- Body of a soft gripper: hangs from a robot's tool stem, holds four air-driven rubber fingers and feeds them.
- Datum: centre of the top face, Z up.
- Stem: Ø12, enters 14 mm at the centre. A 4 x 28 mm pin crosses it along Y at Z -7, centred.
- Fingers: mouths at X ±35, Y ±18, Z -56. From each a Ø8 tube, 34 mm long with a 4 mm bore, rises into the block. All four lean 28° from vertical, toward -Y.
- Air: 0.5 bar. The pair at Y +18 and the pair at Y -18 are fed separately, through two cartridges, Ø8.9 x 10 mm, on the +X side.
- Load: 0.09 Nm from each finger and an 18 g test piece.
- Its mass comes off the robot's 5 kg payload.
- 6,000 a year.

The block is also the air manifold, so its drilled passages replace hoses to each finger. It measures 124 x 88 x 33 mm. With its holes that is 0.41 kg in acrylic and 0.92 kg in aluminium, and the loads are small.

Two Ø9 galleries run in from the +X face, 101 mm deep, just past the far fingers. They lie 21.6 mm below the top, at Y -0.3 and -36.3, where the slanted finger ports meet them. All four ports are parallel, so one tilt of the drilling jig serves them.

Each finger tube ends 0.5 mm short of its gallery and leaves the air free.

The depth is a compromise. The middle gallery passes 3 mm under the stem's socket, and the other leaves a 3.2 mm wall at the side.

Socket, ports and pin hole are 0.2 mm over size for adhesive. The pin hole is drilled from +Y and stops 14 mm past the centre, where the pin ends.

The model, in FreeCAD:

```python
"""Gripper block. Z is up; the origin is the robot's tool face, 47 mm above the centre of the block's top face."""

import math
import FreeCAD as App
import Part
from FreeCAD import Vector

BOND = 0.1
DISC_T = 5
STEM_D = 12
STEM_L = 42
STEM_SOCKET = 14
CROSS_PIN = (4, 28)
BLOCK, BLOCK_EDGE = (124, 88, 33), 3
BLOCK_Z = -DISC_T - STEM_L
BLOCK_PIN_Z = BLOCK_Z - STEM_SOCKET / 2
FINGER_X, FINGER_Y, FINGER_Z, FINGER_TILT = 35, 18, -103, 28
NIPPLE_D = 8
GALLERY_D = 9
GALLERY_AT = 39
GALLERY_L = 101


def tan(degrees):
    return math.tan(math.radians(degrees))


def side_port(x):
    return App.Placement(Vector(x, 0, 0), App.Rotation(Vector(0, 1, 0), 90))


def radial(r, angle, z):
    return App.Placement(Vector(0, 0, z), App.Rotation(Vector(0, 0, 1), angle)) * side_port(r)


def drill(part, places, d, depth):
    """Drilled holes along -Z of each place, depth to the end of the full diameter."""
    end = Vector(0, 0, -depth)
    tip = Part.makeCone(d / 2, 0, d / 2 / tan(59), end, Vector(0, 0, -1))
    tool = Part.makeCylinder(d / 2, depth, end).fuse(tip)
    return part.cut([tool.transformed(place.toMatrix()) for place in places])


def cross_hole(r, z):
    """The mouth of a cross pin's hole."""
    return radial(r, 90, z)


def finger_place(x, side):
    """The finger's mouth, from the tool face; its nipple runs along +Z."""
    return App.Placement(Vector(x, side * FINGER_Y, FINGER_Z), App.Rotation(Vector(1, 0, 0), FINGER_TILT))


def gallery_place(side):
    """The mouth of the air gallery that feeds one pair of fingers."""
    at = finger_place(0, side).multVec(Vector(0, 0, GALLERY_AT))
    return App.Placement(at, App.Rotation()) * side_port(BLOCK[0] / 2)


def make_gripper_block():
    part = Part.makeBox(*BLOCK, Vector(-BLOCK[0] / 2, -BLOCK[1] / 2, BLOCK_Z - BLOCK[2]))
    part = part.makeFillet(BLOCK_EDGE, [e for e in part.Edges if e.BoundBox.ZLength > 1])
    part = part.makeChamfer(1, [e for e in part.Edges if e.BoundBox.ZLength < 1])
    part = part.cut(Part.makeCylinder(STEM_D / 2 + BOND, STEM_SOCKET, Vector(0, 0, BLOCK_Z - STEM_SOCKET)))
    part = drill(part, [cross_hole(BLOCK[1] / 2, BLOCK_PIN_Z)], CROSS_PIN[0] + 2 * BOND, (BLOCK[1] + CROSS_PIN[1]) / 2)
    flip = App.Placement(Vector(0, 0, 0), App.Rotation(Vector(1, 0, 0), 180))
    for side in (-1, 1):
        part = drill(part, [gallery_place(side)], GALLERY_D, GALLERY_L)
        mouths = [finger_place(x, side) * flip for x in (-FINGER_X, FINGER_X)]
        part = drill(part, mouths, NIPPLE_D + 2 * BOND, GALLERY_AT - 1)
    return part


result = make_gripper_block()
Part.show(result)
```
